Design one upright, used in four places, for the cabinet frame of a mobile robot. It joins a lower deck to a top deck 719 mm above, with an M6 screw through each. On the two front uprights a panel of circuit boards is screwed to the front face with M4, 290 and 610 mm above the lower deck. On the two side ones, plastic hooks 5.4 mm wide slide 5 mm deep into the rear face at several heights as the outer cover is pushed on. Each upright takes 100 N along its length and 50 N sideways at the top. Yearly quantity: 1,200.

The panel wants threads and the cover wants slots. A standard 20 mm profile with a 6 mm slot on every side gives both, without drilling a single side hole. Slot nuts take the panel's M4 screws at any height, and the hooks enter a 6 mm slot with 0.3 mm to spare on each side.

It is sawn to 719 mm, and its 5 mm core is tapped M6 at both ends, 17 mm deep. As all four sides are the same, one piece serves all four places.

Held at both ends, the upright bends by 50 × 719 / 2 = 18 N m under the sideways load. Over a section modulus of about 730 mm³ that is 25 MPa, low for 6063-T6. The anodised surface stays clean where the hooks slide.

The part in CadQuery (millimetres):

```python
"""Post."""

import cadquery as cq

DECK = (399, 405)
TOP = (1124, 1130)
POST_W = 20

length = TOP[0] - DECK[1]
slot = [(3, 10.5), (3, 8.2), (5.5, 8.2), (5.5, 6.6), (2.9, 4)]  # 20 series, slot 6

groove = (
    cq.Workplane("XY")
    .polyline([(-u, v) for u, v in slot] + slot[::-1])
    .close()
    .extrude(length)
)

post = (
    cq.Workplane("XY")
    .rect(POST_W, POST_W)
    .extrude(length)
    .edges("|Z")
    .fillet(1.5)
)
for angle in (0, 90, 180, 270):
    post = post.cut(groove.rotate((0, 0, 0), (0, 0, 1), angle))

# the core bore, opened out to 6 at both ends
post = (
    post.faces(">Z")
    .workplane(origin=(0, 0, length))
    .cboreHole(5, 6, 17)
    .faces("<Z")
    .workplane(origin=(0, 0, 0))
    .hole(6, 17)
)

result = post
```
